- Holds the battery under the frame of a small drone in hard collisions and 3 m falls (54 g pack, 1.6 J).
- Datum: the middle of four standoffs, at their lower ends. Front is -y.
- Standoffs: M2 at (±16, ±16) mm, hanging from a plate 5 mm above the datum. Button screws come from below; their heads, 3.7 mm across and 1.2 high, must not rub the pack.
- Pack: 22 wide, 50 long, 29 high, hung lengthwise from y -23 to 27. It goes in and out from the front, without tools.
- A 2 mm rubber pad, 20 x 32 mm, lies between tray and pack.
- Two hook-and-loop straps, 16 x 1.2 mm, go round the pack: one lengthwise, 3 mm off centre, and one crosswise.
- A flexible lamp strip, 2.7 x 45 mm, must face forward in a curve.
- A radio receiver, 10 x 12 x 2.8 mm, needs a place at one side.
- 5,000 a year; one slide at most in the mould.

Straps alone would let the pack slide in a crash, so the tray stops it on three sides. The front stop reaches 9 mm below the floor. Two cheeks, 22.2 mm apart, reach 7 mm and leave the pack 0.2 mm of play. The rear stays open, and the pack drops under the front stop when it is changed.

Glass-filled PA6 keeps a 1.5 mm floor stiff. The floor is 43 mm wide, and the crosswise strap simply goes round it. The lengthwise strap passes through two 18.5 x 2 mm slots.

Each screw head sits in a 4.2 mm well inside a boss 4 mm deep, beside the pack. A curved rim at the nose, 34 mm in radius and 2.6 mm high, carries the lamps. A shelf at one side carries the receiver.

Stops, bosses and rim have R0.75 at their roots, where a blow would start a crack. They taper by 1° or stand straight from a mould parted at the floor's top. One slide forms two small slots in the front stop.

The part in CadQuery (millimetres):

```python
"""Battery tray."""

import cadquery as cq

M2_CLEAR = 2.2
STANDOFF_XY = 16
TRAY_T, TRAY_W, TRAY_NOSE, TRAY_ARC, TRAY_DRAFT = 1.5, 43, 30, 34, 1
TRAY_RIM_T, TRAY_RIM_H, TRAY_BOSS_D, TRAY_BOSS_H = 1.3, 2.6, 6.4, 5.5
TRAY_FILLET = TRAY_T / 2  # where the stops, the bosses and the rim stand on the floor
HEAD_WELL = 4.2  # each screw's head lies deep in its boss, above the pad's face
CHEEK_L, CHEEK_H, CHEEK_PLAY = 24, 8.5, 0.2  # the pack's side stops
STOP_Y, STOP_W, STOP_H, STOP_SLOT = -23, 25, 10.5, (4.5, 2)
WING_X, WING_Y, WING_L = 29.5, -14.5, 12  # the receiver's shelf
PACK_W = 22
PACK_L = 50
LONG_STRAP_X = -3
STRAP_SLOT = (18.5, 2)
STANDOFFS = [(STANDOFF_XY * i, STANDOFF_XY * j) for i, j in ((1, -1), (1, 1), (-1, 1), (-1, -1))]


def stop_slots():
    """The two slots through the battery's front stop."""
    return (
        cq.Workplane("XZ", origin=(0, STOP_Y + 0.5, -STOP_H * 0.62))
        .rarray(STOP_W * 0.6, 1, 2, 1)
        .slot2D(*STOP_SLOT)
        .extrude(TRAY_T + 1)
    )


slots = True

front_slot, rear_slot = STOP_Y - TRAY_T - STRAP_SLOT[1] / 2, STOP_Y + PACK_L + STRAP_SLOT[1] / 2

floor = (
    cq.Workplane("XY", origin=(0, TRAY_ARC - TRAY_NOSE, -TRAY_T))
    .circle(TRAY_ARC)
    .extrude(TRAY_T)
    .intersect(cq.Workplane("XY", origin=(0, 1, 0)).box(TRAY_W, 2 * TRAY_NOSE + 3, 4 * TRAY_T))
)

# the rim that carries the front light
rim = (
    cq.Workplane("XY", origin=(0, TRAY_ARC - TRAY_NOSE, 0))
    .circle(TRAY_ARC)
    .circle(TRAY_ARC - TRAY_RIM_T)
    .extrude(TRAY_RIM_H)
    .intersect(
        cq.Workplane("XY", origin=(0, -TRAY_NOSE, 0)).box(TRAY_W, 2 * TRAY_NOSE, 4 * TRAY_RIM_H)
    )
)
tray = floor.union(rim)
tray = tray.edges(cq.selectors.RadiusNthSelector(0)).edges("<Z").fillet(TRAY_FILLET)

# the receiver's shelf
shelf = (
    cq.Workplane("XY", origin=(WING_X * 3 / 4, WING_Y, -TRAY_T))
    .rect(WING_X / 2, WING_L)
    .extrude(TRAY_T)
    .edges("|Z")
    .fillet(1)
)
tray = tray.union(shelf)

# the pack's front stop
stop = (
    cq.Workplane("XY", origin=(0, STOP_Y - TRAY_T / 2, -TRAY_T))
    .rect(STOP_W, TRAY_T)
    .extrude(TRAY_T - STOP_H, taper=TRAY_DRAFT)
)
tray = tray.union(stop).faces("<Z").edges("|Y").fillet(1)

# its side stops
underside_plane = cq.Workplane("XY", origin=(0, 0, -TRAY_T))
cheeks = (
    underside_plane
    .rarray(PACK_W + CHEEK_PLAY + TRAY_T, 1, 2, 1)
    .slot2D(CHEEK_L, TRAY_T, 90)
    .extrude(TRAY_T - CHEEK_H, taper=TRAY_DRAFT)
)
cheek_tips = cq.selectors.BoxSelector(
    (-PACK_W, -CHEEK_L / 2 - 1, -CHEEK_H - 0.01),
    (PACK_W, CHEEK_L / 2 + 1, -CHEEK_H + 0.01),
)
tray = tray.union(cheeks).edges(cheek_tips).fillet(0.5)

# the bosses, whose wells widen towards the open end
wells = (
    underside_plane
    .pushPoints(STANDOFFS)
    .circle(HEAD_WELL / 2)
    .extrude(TRAY_T - TRAY_BOSS_H, taper=-TRAY_DRAFT)
)
bosses = (
    underside_plane
    .pushPoints(STANDOFFS)
    .circle(TRAY_BOSS_D / 2)
    .extrude(TRAY_T - TRAY_BOSS_H, taper=TRAY_DRAFT)
    .cut(wells)
)
tray = tray.union(bosses)

underside = max(
    (f for f in tray.faces("|Z").vals() if abs(f.Center().z + TRAY_T) < 0.01),
    key=lambda f: f.Area(),
)
roots = [e for root in underside.innerWires() for e in root.Edges()]
tray = tray.newObject(roots).fillet(TRAY_FILLET)

# the long strap's slots
strap_slots = (
    cq.Workplane("XY")
    .pushPoints([(LONG_STRAP_X, front_slot), (LONG_STRAP_X, rear_slot)])
    .slot2D(*STRAP_SLOT)
    .extrude(TRAY_T + TRAY_FILLET, both=True)
)
tray = tray.cut(strap_slots)

screw_holes = (
    cq.Workplane("XY")
    .pushPoints(STANDOFFS)
    .circle(M2_CLEAR / 2)
    .extrude(2 * TRAY_BOSS_H, both=True)
)
tray = tray.cut(screw_holes)

if slots:
    tray = tray.cut(stop_slots())

result = tray
```
